Screws are blown down a pipe to a driving head. This piece leads each one under the bit and carries the two jaws that hold it.

Datum: the bit's axis, at the underside of the plate above; depths are downward.
- Screw: M3 x 8, head 5.6 mm across, 10.4 mm long in all; one every 1.5 s, two shifts.
- Bit: 4.5 mm shank, passing straight through.
- Plate above: 9 mm to either side in x. A guide bush of 8.04 mm reaches 3 mm below it. Two M3 screws come down at (-4.5, 8.5) and (4.5, -8.5).
- Feed pipe: 8 mm outside, 6 mm bore, arriving from the +x side past the plate.
- Jaws, front and rear: they start 45 mm down. Their arms are 6 mm thick, turn on 2.5 mm pins at y = ±8.5, 17 mm down, and rest shut 5 mm from the axis. A leaf spring presses each with 9 N from outside.
- Room in y: 15 mm either way.
- 200 a year.

Thousands of steel screws a shift slide through this piece, so it is milled from 42CrMo4 and blackened; aluminium would wear. The body is 16 x 24 mm and 44 mm high, with a slanted branch on one side.

- The feed bore, 6.1 mm, meets the axis 35 mm down at 26 degrees. The pipe then passes the plate with 3.25 mm to spare; at 15 degrees it would run into it.
- Below the junction the bore is 6.2 mm. Above it only 4.8 mm is left: the bit passes, but the screw's head cannot, so the screw can only go down.
- The pipe is bonded into a socket of 8.1 mm, 12 mm deep.
- Slots 6.06 mm wide guide the jaws' arms. They are 7 mm deep, so their floors lie 5 mm from the axis and stop the jaws; 1.9 mm of wall remains to the bore.
- Cross holes of 2.48 mm grip the pins. An M3 thread above each slot holds the leaf spring.

The part in OpenSCAD (millimetres):

```openscad
// Nose. The screw comes down the slanted bore, which runs right to the axis, and drops into the jaws under the bit.

$fn = 96;
eps = 0.01;

PITCH = 0.5;  // M3
RING_PRESS = 0.02;

// for ISO 14583 M3 x 8 pan-head screws
NOSE_W = 16;
NOSE_T = 24;
NOSE_H = 44;
NOSE_BORE = 6.2;
JUNCTION = 35;
FEED_ANGLE = 26;
BRANCH = 35;
SOCKET = 12;

// above the junction only the bit has room, so a screw cannot turn over
NOSE_SCREWS = [[-4.5, 8.5], [4.5, -8.5]];
BIT_BORE = 4.8;
BRANCH_BORE = 6.1;
BORE_OVER = 2;

JAW_PIN = [8.5, 17];
JAW_LUG = 6;
JAW_PIN_D = 2.5;
JAW_SLOT = 7;
JAW_PLAY = 0.06;
LEAF_SCREW = 5;
SLEEVE_SPIGOT = 8;
PIPE_D = 8;

// A hole down from a face at z = 0.
module drill(d, depth) {
    translate([0, 0, -depth]) cylinder(d = d, h = depth + eps);
}

// A hole that ends in the cone of a 118 degree drill.
module drill_to_point(d, depth) {
    rotate_extrude()
        polygon([[0, -depth - d / 2 / tan(59)], [d / 2, -depth], [d / 2, eps], [0, eps]]);
}

// Blind threads; the tap drill goes three pitches further.
module tap(size, depth) {
    drill(size, depth);
    drill(size - PITCH, depth + 3 * PITCH);
}

// A slot along y, length over its round ends.
module slot(length, width) {
    hull()
        for (side = [-1, 1])
            translate([0, side * (length - width) / 2]) circle(d = width);
}

half = NOSE_W / 2;
slant = FEED_ANGLE;
tip = [6.5 * cos(slant) + BRANCH * sin(slant),
       -JUNCTION - 6.5 * sin(slant) + BRANCH * cos(slant)];
outline = [
    [-half, 0],
    [tip[0] + tip[1] / tan(slant), 0],
    tip,
    [half, tip[1] - (tip[0] - half) / tan(slant)],
    [half, -NOSE_H],
    [-half, -NOSE_H]
];

difference() {
    rotate([90, 0, 0]) linear_extrude(NOSE_T, center = true) polygon(outline);

    // bit and screw bores
    drill(BIT_BORE, NOSE_H + eps);
    translate([0, 0, -NOSE_H]) rotate([180, 0, 0])
        drill_to_point(NOSE_BORE, NOSE_H - JUNCTION + BORE_OVER);
    drill(SLEEVE_SPIGOT + 0.1, 3.5);

    // slanted feed bore and the socket of its pipe
    translate([0, 0, -JUNCTION]) rotate([0, FEED_ANGLE, 0]) translate([0, 0, BRANCH]) {
        drill(BRANCH_BORE, BRANCH);
        drill_to_point(PIPE_D + 0.1, SOCKET);
    }

    // jaw slots and leaf screws, on both sides
    for (turn = [0, 180])
        rotate([0, 0, turn]) translate([0, NOSE_T / 2, 0]) rotate([-90, 0, 0]) {
            translate([0, NOSE_H, -JAW_SLOT]) linear_extrude(JAW_SLOT + eps)
                slot(2 * (NOSE_H - JAW_PIN[1] + 7), JAW_LUG + JAW_PLAY);
            translate([0, LEAF_SCREW, 0]) tap(3, 5.5);
        }

    // jaw pins
    for (y = [-JAW_PIN[0], JAW_PIN[0]])
        translate([-half, y, -JAW_PIN[1]]) rotate([0, -90, 0])
            drill(JAW_PIN_D - RING_PRESS, 2 * NOSE_W);

    // nose screws
    for (p = NOSE_SCREWS)
        translate(p) tap(3, 7);
}
```
